The front half of a pool robot's curved top is wanted, 100,000 a year, to lie in the sun and pass a 150 N lift from a handle panel to the band below. From the ground under the robot's middle (mm sideways, ahead, up), the band's recess for this piece is 253.6 wide, reaches 137.8 ahead and is bowed, with radii of 950 at the sides, 600 at the front and 46 at the corners; its screw seats, 2.6 mm thick for 3.5 x 13 tapping screws, are at ±119.5/14/216, ±108/95/192 and ±58/125.5/173, and the panel, an oval 191 x 111 centred 14.5 ahead with a tongue 116 wide to 112 ahead, brings the same screws, through seats as thick, to ±72/71/206 and ±67/90/199. The rear lid meets it at the middle and turns 115° on 4 mm pins at ±105/30/214 through arms with 8 mm eyes, which then stop against this piece; a 27 mm rubber button with a 17.4 mm neck sits at 101 right, 60 ahead, over a 23 mm switch board, whose clamp has 2.9 x 9.5 screws 16 mm ahead of and behind the button's middle.

Sun and a glossy outside face point to ASA, moulded 2.6 mm thick. The top is an arc of 203 mm radius with a raised field, and the panel's opening is cut 0.3 mm larger all round.

The panel's ears pull upward against the underside, so its four screws only keep it in place. Six bosses then pass the lift to the band. Even if one pair took it all, 75 N on 7.6 mm of full thread (13 less the seat's 2.6 and the screw's 2.8 mm point) is 0.9 MPa.

Each hinge pin is pressed through two hanging lugs, 3.5 mm thick, one each side of the arm's eye. Ribs run from the lugs to the rear edge, because the open lid's arms stop there. Strips reach under the lid's edge beside the arms to hinder leakage through the joint.

The button lies in a well with a 17 mm hole. Under it a collar with a ledge seats the board, and two bosses take its clamp. Slides form the holes for the pins.

The model, in CadQuery:

```python
"""Top cover. The origin is on the ground under the robot's middle: x runs to its left, y toward its rear (so what lies ahead has a negative y), z up."""

import cadquery as cq
from math import atan2, cos, degrees, radians, sin, sqrt, tan

SIDES = (1, -1)  # left, right
LEAN = tan(radians(1))  # usual draft
SLIM = tan(radians(0.6))  # draft of ribs, bores and long cores
FAR = 300  # beyond every piece
PILOT_D = 2.8
BOSS_D = 7.6
PILOT_DEPTH = 11
CREASE = (126.5, 137.5, 46, 950, 600)  # outline where the top meets the band: half width, half length, radii of corners, sides and ends
STEP_FOOT, STEP_HEAD = (118, 122.5, 52, 330, 420), (106, 110, 48, 300, 380)  # the raised field, at the heights of STEP_Z
WALL, SEAM, GAP = 2.6, 1.25, 0.3
LAP_W, LAP_T, LAP_GAP = 3.4, 1.8, 0.4  # a lap under the lid's seam keeps the pump from drawing water past the basket
ROOF_Z, ROOF_R, FIELD_Z, FIELD_R, STEP_Z = 231, 203, 231.6, 240, (184, 236)
STEP_BLEND = 4.5
WELL_RIM = 5
WELL_BLEND = 1.2
LEDGE = 7
CUPS = [(s * x, y) for s in SIDES for x, y in ((119.5, -14), (108, -95), (58, -125.5))]
CUP_DEPTH = 15
PANEL_Y, PANEL_X, PANEL_R, PANEL_TONGUE = -14.5, 40, 55.5, (58, -112)
PANEL_CUPS = [(s * x, y) for s in SIDES for x, y in ((72, -71), (67, -90))]
BUTTON_AT = (-101, -60)
BUTTON_Z = 214
WELL_R = 16
BUTTON_NECK_R = 8.7
BUTTON_BOARD_R = 11.5
COLLAR_H = 8
BUTTON_SCREWS = (-16, 16)
BUTTON_LIP = 2
HINGE_X = 105
HINGE_Y = -30
HINGE_Z = 214
PIN_D, EYE_R, EYE_W, LUG_T = 4, 5.5, 8, 3.5
ARM_T = 4


def slab(x0, x1, y0, y1, z0, z1):
    block = cq.Workplane("XY").box(abs(x1 - x0), abs(y1 - y0), abs(z1 - z0), centered=False)
    return block.translate((min(x0, x1), min(y0, y1), min(z0, z1)))


def post(at, d, length, lean=0.0):
    """A round upright boss or pin, d across at its start, that grows by lean a side for each mm."""
    at, way = cq.Vector(*at), cq.Vector(0, 0, 1)
    if lean:
        return cq.Workplane(obj=cq.Solid.makeCone(d / 2, d / 2 + lean * length, length, at, way))
    return cq.Workplane(obj=cq.Solid.makeCylinder(d / 2, length, at, way))


def pilot(at, depth):
    """A deep hole for a thread-forming screw, with draft."""
    return post(at, PILOT_D + 0.1, depth, -SLIM)


def polar(r, angle):
    return r * cos(radians(angle)), r * sin(radians(angle))


def corners_of(outline, grow=0.0):
    """The arcs of one quarter of a plan outline (side, corner, end): centre, radius, first and last angle."""
    a, b, r, side_r, end_r = outline
    side, end = cq.Vector(a - side_r, 0, 0), cq.Vector(0, b - end_r, 0)
    span, way = (end - side).Length, (end - side).normalized()
    run = ((side_r - r) ** 2 - (end_r - r) ** 2 + span**2) / (2 * span)
    corner = side + way * run + cq.Vector(-way.y, way.x, 0) * sqrt((side_r - r) ** 2 - run**2)
    first, last = (degrees(atan2((corner - c).y, (corner - c).x)) for c in (side, end))
    return (side, side_r + grow, 0, first), (corner, r + grow, first, last), (end, end_r + grow, last, 90)


def plan(outline, z, grow=0.0):
    """A plan outline of eight tangent arcs at height z."""
    side, corner, end = (
        [c + cq.Vector(*polar(r, a0 + (a1 - a0) * k / 2), z) for k in range(3)] for c, r, a0, a1 in corners_of(outline, grow)
    )
    flip = lambda p, sx, sy: cq.Vector(p.x * sx, p.y * sy, p.z)
    half = [[flip(side[2], 1, -1), side[0], side[2]], corner, [end[0], end[2], flip(end[0], -1, 1)], [flip(p, -1, 1) for p in corner[::-1]]]
    return cq.Wire.assembleEdges([cq.Edge.makeThreePointArc(*(flip(p, s, s) for p in arc)) for s in SIDES for arc in half])


def rounded(half, y0, y1, z, r, grow=0.0):
    """A rectangle with round corners, centred in x, at height z."""
    points = [(x * (half + grow), y, z) for x, y in ((1, y0 - grow), (1, y1 + grow), (-1, y1 + grow), (-1, y0 - grow))]
    face = cq.Face.makeFromWires(cq.Wire.makePolygon([cq.Vector(*p) for p in points], close=True))
    return face.fillet2D(max(r + grow, 0.5), face.Vertices()).outerWire()


def ruled(*wires):
    return cq.Workplane(obj=cq.Solid.makeLoft(list(wires), True))


def upright(wire, height):
    return cq.Workplane(obj=cq.Solid.extrudeLinear(wire, [], cq.Vector(0, 0, height)))


def tapered(half, y0, y1, z0, z1, r, lean, grow=0.0):
    """A drafted block with round corners: these sizes at z0, growing by lean toward z1."""
    return ruled(rounded(half, y0, y1, z0, r, grow), rounded(half, y0, y1, z1, r, grow + lean * abs(z1 - z0)))


def vault(top, radius, sunk=0.0):
    """All below an arc that runs from nose to stern, sunk by a wall."""
    plane = cq.Plane(origin=(-FAR, 0, top - radius), xDir=(0, 0, -1), normal=(1, 0, 0))
    return cq.Workplane(obj=cq.Solid.makeCylinder(radius - sunk, 2 * FAR).moved(cq.Location(plane)))


def roof_z(y, sunk=0.0):
    return ROOF_Z - ROOF_R + sqrt((ROOF_R - sunk) ** 2 - y**2)


def field_z(y, sunk=0.0):
    return FIELD_Z - FIELD_R + sqrt((FIELD_R - sunk) ** 2 - y**2)


def cup_z(y):
    return round(roof_z(y) - CUP_DEPTH)


def raised(walls, sunk, blend):
    """What the field's arc leaves of these walls, with a round edge."""
    return walls.intersect(vault(FIELD_Z, FIELD_R, sunk)).faces(">Z").edges().fillet(blend - sunk)


def top_form(sunk, well=False):
    """The black top: an arc with a raised field, and the button's well."""
    form = raised(ruled(plan(STEP_FOOT, STEP_Z[0], -sunk), plan(STEP_HEAD, STEP_Z[1], -sunk)), sunk, STEP_BLEND)
    form = form.union(vault(ROOF_Z, ROOF_R, sunk))
    if well and not sunk:
        form = form.union(raised(post((*BUTTON_AT, BUTTON_Z - 4), 2 * (WELL_R + WELL_RIM + 1), 25, -5 * LEAN), 0, 1.5 * WELL_BLEND))
    if well:
        form = form.cut(post((*BUTTON_AT, BUTTON_Z - sunk), 2 * (WELL_R + sunk), 25, 5 * LEAN))
    if well and not sunk:
        x, y = BUTTON_AT
        reach = WELL_R + 2
        mouth = cq.selectors.BoxSelector(
            (x - reach, y - reach, BUTTON_Z + 1), (x + reach, y + reach, BUTTON_Z + 25), boundingbox=True
        )
        form = form.edges(mouth).fillet(WELL_BLEND)
    return form


def panel_opening(grow, z=150):
    """The oval top panel with the tongue that holds the hand pocket."""
    width = 2 * (PANEL_R + grow)
    oval = cq.Workplane("XY", origin=(0, PANEL_Y, z)).slot2D(2 * PANEL_X + width, width).extrude(100)
    return oval.union(upright(rounded(PANEL_TONGUE[0], PANEL_TONGUE[1], -50, z, 7, grow), 100))


def top_shell(well):
    shell = upright(plan(CREASE, 150), 100).intersect(top_form(0, well))
    shell = shell.cut(top_form(WALL, well)).cut(slab(-FAR, FAR, -SEAM, FAR, 0, FAR))
    for x, y in CUPS:
        shell = shell.union(post((x, y, cup_z(y)), BOSS_D, 25, SLIM).intersect(vault(ROOF_Z, ROOF_R, WALL / 2)))
    for x, y in CUPS:
        shell = shell.cut(pilot((x, y, cup_z(y)), PILOT_DEPTH))
    return shell


skin = top_form(WALL / 2)


def hanging(solid):
    """What of a boss or lug lies under the top's skin."""
    return solid.intersect(skin)


def lug(x, y, z):
    """A plate that hangs from the top and carries a hinge pin."""
    plate = (
        cq.Workplane("YZ", origin=(x - LUG_T, y, z))
        .moveTo(-EYE_R, 0)
        .threePointArc((0, -EYE_R), (EYE_R, 0))
        .lineTo(EYE_R + 0.6, 40)
        .lineTo(-EYE_R - 0.6, 40)
        .close()
        .moveTo(0, 0)
        .circle((PIN_D - 0.1) / 2)
        .extrude(2 * LUG_T)
    )
    return hanging(plate.intersect(tapered(LUG_T / 2, -20, 20, z - EYE_R - 1, z + 40, 1, SLIM, -0.1).translate((x, y, 0))))


def panel_cup_z(y):
    return round(field_z(y) - CUP_DEPTH)


def top_laps():
    """Between panel and band, strips reach under the lid's edge on each side of a hinge arm."""
    layer = lambda sunk, y: vault(ROOF_Z, ROOF_R, sunk).intersect(slab(-FAR, FAR, -SEAM - 1.5, y, 150, FAR))
    lap = layer(WALL / 2, -SEAM).union(layer(WALL + LAP_GAP, LAP_W - 1)).cut(vault(ROOF_Z, ROOF_R, WALL + LAP_GAP + LAP_T))
    spans = ((PANEL_X + PANEL_R + 2.6, HINGE_X - ARM_T / 2 - GAP), (HINGE_X + ARM_T / 2 + GAP, CREASE[0] - LEDGE - GAP))
    return [lap.intersect(slab(s * x0, s * x1, -9, 9, 150, FAR)) for s in SIDES for x0, x1 in spans]


cover = top_shell(True).cut(panel_opening(GAP))
for lap in top_laps():
    cover = cover.union(lap)
for s in SIDES:
    for k in SIDES:
        cover = cover.union(lug(s * HINGE_X + k * (EYE_W + LUG_T + 2 * GAP) / 2, HINGE_Y, HINGE_Z))

rib = tapered(1, HINGE_Y + 2, -SEAM - 0.4, HINGE_Z + EYE_R + 1, ROOF_Z + 5, 0.5, SLIM)  # they carry the lid's stop to the lugs
for s in SIDES:
    for k in SIDES:
        cover = cover.union(hanging(rib.translate((s * HINGE_X + k * (ARM_T / 2 + 1.6), 0, 0))))

for x, y in PANEL_CUPS:
    cover = cover.union(hanging(post((x, y, panel_cup_z(y)), BOSS_D, 25, SLIM)))
for x, y in PANEL_CUPS:
    cover = cover.cut(pilot((x, y, panel_cup_z(y)), PILOT_DEPTH))

x, y = BUTTON_AT
well_skin = top_form(WALL / 2, True)
for off in BUTTON_SCREWS:  # for the button's clamp
    cover = cover.union(post((x, y + off, BUTTON_Z - WALL - COLLAR_H), 6.4, 30, SLIM).intersect(well_skin))

# a collar with a ledge for the button board
lip, seat = BUTTON_NECK_R + 1.2, BUTTON_BOARD_R + 0.15
collar = (
    cq.Workplane("XZ", origin=(x, y, BUTTON_Z - WALL))
    .polyline([(lip, 1), (lip, -BUTTON_LIP), (seat, -BUTTON_LIP), (seat + 0.1, -COLLAR_H), (seat + 1.8, -COLLAR_H), (seat + 2, 1)])
    .close()
    .revolve(360, (0, 0, 0), (0, 1, 0))
)
cover = cover.union(collar)
for off in BUTTON_SCREWS:
    cover = cover.cut(post((x, y + off, BUTTON_Z - WALL - COLLAR_H), 2.3, COLLAR_H))
cover = cover.cut(cq.Workplane("XY", origin=(x, y, BUTTON_Z - WALL)).cylinder(3 * WALL, BUTTON_NECK_R - 0.2))

result = cover
```
